Design the liquid block of an air-driven acid pump, clamped between two heads 106 mm apart; 500 a year. From the shaft's axis at mid-width (x across, y back, z up), seven M8 rods cross it at (y, z) = (±22, 70), (±74, 17), (±71, -36) and (18, -71), and air tubes of 12 and 6 mm at (53, -58) and (-38, -78); M27 ports enter in front at z = 43 and -61, four M8 base screws below at (±35, ±72), and a plug and a dampener close M42 bores at (0, ±55, 80), each leaning 10° outward over M24 suction and M32 delivery seats. A 26 mm bush guides the shaft, and diaphragms hooked at 130 mm diameter, with hub plates 56 x 10 mm, sweep 8 mm either way in HF, hot acids and slurries at 4.1 bar, or 2 bar at 100 °C, without metal.

HF and hot acids without metal call for PTFE. It cannot be injection moulded, so I mill a sintered block of 106 x 180 x 170 mm, on five axes because the valve bores lean.

Each side has a dished chamber, 12 mm deep, that follows the diaphragm. A 62 mm pocket in its middle clears the hub plate, and the pocket's floor stops the plate after 8 mm. A groove from 130 to 133 mm takes the rim's hook.

Two slanted 12 mm passages leave each chamber, toward its top and its bottom, which helps the strokes to sweep out gas and dregs.

The valve bores step down from 36 to 30.5 and 22.5 mm. Each seat therefore lands on its own step, and both go in from the top.

The 18 mm suction gallery rises 6° and passes the lowest rod hole with 6 mm of wall. A level gallery would cut into that hole. The delivery gallery runs straight into both bores above the upper seats.

The model, in CadQuery:

```python
"""Body."""

import math
import cadquery as cq

BODY_W = 106
DEPTH = 180
HEIGHT = 170
EDGE_R = 10
JOINT = BODY_W / 2
BACK = DEPTH / 2
TOP = HEIGHT / 2
BASE_H = 12
BASE_SCREWS = [(x, y) for x in (-35, 35) for y in (-72, 72)]
SCREW_L = 30
PLAQUES = [("XZ", (0, -BACK, -30), 26), ("XZ", (0, -BACK, 18), 36), ("XY", (0, 0, TOP), 44)]  # shallow ovals: plane, middle, length
PLAQUE_W, PLAQUE_H = 10, 0.5
RODS = [(-22, 70), (22, 70), (-74, 17), (74, 17), (-71, -36), (71, -36), (18, -71)]
ROD_HOLE = 9
M8 = (8, 1.25)
M24 = (24, 1.5)
M27 = (27, 1.5)
M32 = (32, 1.5)
M42 = (42, 2)
M8_CORE, TAP_PAST, DRILL_PAST = 6.8, 2.5, 5
SEAL_L = 4
SEAL_ROOM = 0.3
THROW = 8
WEB = 0.8
PINCH = 0.05
ROLL_R = 5
DISH = [(115, 0, ROLL_R), (104, 6.5, 10), (62, 12)]  # diameter, depth, fillet: it follows the web at the stroke's end
LAND_D = 130
RIM_D = 133
GROOVE_H = 3
INNER_T = 10
BUSH_D = 26
BUSH_WELL_D = 30
BUSH_WELL_H = 4
LAND, SHOULDER = JOINT - WEB + PINCH, JOINT - WEB - INNER_T
WET_FLOOR = SHOULDER - THROW
LEAN, MOUTH_Y, MOUTH_Z, NOTCH_W = 10, 55, 80, 53
PLUG_D, PLUG_HEAD, PLUG_L = 46, 2, 22  # depths
VALVE_BORE = 36
LOWER_BORE = M32[0] - M32[1]
SUMP_D = M24[0] - M24[1]
SUMP_DEPTH = 136
SEAT_H = 6
SEAT_STUD = 9
CAGE_H = 33
PLUG_TIP, PLUG_TAP = PLUG_L - SEAL_ROOM, PLUG_L - SEAL_L
UPPER_STEP = PLUG_TIP + CAGE_H + SEAT_H  # each seat is screwed down on a step of its own
LOWER_STEP = UPPER_STEP + SEAT_STUD + CAGE_H + SEAT_H
VALVE_STEPS = [(PLUG_D + 1, PLUG_HEAD), (M42[0] - M42[1], PLUG_L), (VALVE_BORE, UPPER_STEP), (LOWER_BORE, LOWER_STEP), (SUMP_D, SUMP_DEPTH)]
VALVE_THREADS = [(M42[0], PLUG_TAP), *[(size[0], step + SEAT_STUD + TAP_PAST) for size, step in ((M32, UPPER_STEP), (M24, LOWER_STEP))]]
PASSAGE_D, PASSAGE_MOUTHS, PASSAGE_X, PASSAGE_DOWN = 12, [(33.5, 36), (23.5, -43)], 9.5, 87
OUTLET_Z, INLET_Z, GALLERY_D, INLET_RISE, SOCKET_L = 43, -61, 18, 6, 16  # galleries and sockets
POWER, SIGNAL = (53, -58, 12), (-38, -78, 6)  # y, z, diameter
DRILL_POINT = 0.18


def mouth(side):
    """The mouth of the front (-1) or rear (1) valve bore."""
    return cq.Location(cq.Vector(0, side * MOUTH_Y, MOUTH_Z), cq.Vector(1, 0, 0), -side * LEAN)


def valve_y(z):
    return MOUTH_Y - (MOUTH_Z - z) * math.tan(math.radians(LEAN))


def slants():
    """The body's slanted drillings (start, end, diameter): the chambers' passages, and the inlet gallery, which rises over the lowest rod."""
    start = cq.Vector(0, SOCKET_L - BACK, INLET_Z)
    run = cq.Vector(0, 1, math.tan(math.radians(INLET_RISE)))
    passages = []
    for s in (-1, 1):
        foot = mouth(s) * cq.Location(cq.Vector(s * PASSAGE_X, 0, -PASSAGE_DOWN))
        end = cq.Vector(*foot.toTuple()[0])
        passages += [(cq.Vector(s * JOINT, s * y, z), end, PASSAGE_D) for y, z in PASSAGE_MOUTHS]
    return [*passages, (start - run * SEAL_L, start + run * (valve_y(INLET_Z) - start.y), GALLERY_D)]


def drilling(end, back, length, d, point):
    """A drilling from its end back towards its mouth, with the drill's point beyond the end."""
    axis = back.normalized()
    shank = cq.Solid.makeCylinder(d / 2, length, end, axis)
    tip = cq.Solid.makeCone(0, d / 2, point, end - axis * point, axis)
    return cq.Workplane(obj=shank).union(cq.Workplane(obj=tip))


# The outline that body and heads share
body = cq.Workplane("XY").box(BODY_W, DEPTH, HEIGHT).edges("|X and >Z").fillet(EDGE_R)

# Rods and transfers, right through
body = body.cut(cq.Workplane("YZ").pushPoints(RODS).circle(ROD_HOLE / 2).extrude(JOINT + 1, both=True))
for y, z, d in (POWER, SIGNAL):
    body = body.cut(cq.Workplane("YZ").center(y, z).circle((d + 0.2) / 2).extrude(JOINT + 1, both=True))

# Outlet gallery and the two sockets
outlet_end = valve_y(OUTLET_Z)
body = body.cut(drilling(cq.Vector(0, outlet_end, OUTLET_Z), cq.Vector(0, -1, 0), BACK + outlet_end, GALLERY_D, DRILL_POINT * GALLERY_D))
for d, depth in ((M27[0] - M27[1], SOCKET_L), (M27[0], SOCKET_L - SEAL_L)):
    sockets = cq.Workplane("XZ", origin=(0, -BACK, 0)).pushPoints([(0, OUTLET_Z), (0, INLET_Z)])
    body = body.cut(sockets.circle(d / 2).extrude(-depth))

# Base screws
screw_depth = SCREW_L - BASE_H + DRILL_PAST
for x, y in BASE_SCREWS:
    body = body.cut(drilling(cq.Vector(x, y, screw_depth - TOP), cq.Vector(0, 0, -1), screw_depth, M8_CORE, DRILL_POINT * M8_CORE))
body = body.cut(
    cq.Workplane("XY", origin=(0, 0, -TOP)).pushPoints(BASE_SCREWS).circle(M8[0] / 2).extrude(SCREW_L - BASE_H + TAP_PAST)
)

# Chambers, with the wells of the bush
moat = JOINT - GROOVE_H
well = WET_FLOOR - BUSH_WELL_H
section = cq.Sketch().polygon([
    (well, 0), (well, BUSH_WELL_D / 2), (WET_FLOOR, BUSH_WELL_D / 2), (WET_FLOOR, DISH[-1][0] / 2),
    *[(LAND - depth, d / 2) for d, depth, *_ in reversed(DISH)],
    (LAND, LAND_D / 2), (moat, LAND_D / 2), (moat, RIM_D / 2), (JOINT, RIM_D / 2), (JOINT, 0), (well, 0),
])
for d, depth, r in DISH[:-1]:
    section = section.reset().vertices(cq.selectors.NearestToPointSelector((LAND - depth, d / 2, 0))).fillet(r)
chamber = cq.Workplane("XY").placeSketch(section.reset()).revolve(360, (0, 0, 0), (1, 0, 0))
body = body.cut(chamber).cut(chamber.mirror("YZ"))
body = body.cut(cq.Workplane("YZ").circle(BUSH_D / 2).extrude(JOINT, both=True))

# Valve bores
for side in (-1, 1):
    plane = cq.Plane(mouth(side))
    body = body.cut(cq.Workplane(plane).box(NOTCH_W, BACK, EDGE_R * 2, centered=(True, True, False)))
    for d, depth in [*VALVE_STEPS, *VALVE_THREADS]:
        body = body.cut(cq.Workplane(plane).circle(d / 2).extrude(-depth))

for start, end, d in slants():
    body = body.cut(drilling(end, start - end, (start - end).Length + d / 2, d, 0.3 * d))

for plane, at, length in PLAQUES:
    body = body.cut(cq.Workplane(plane, origin=at).slot2D(length, PLAQUE_W).extrude(-PLAQUE_H))

result = body
```
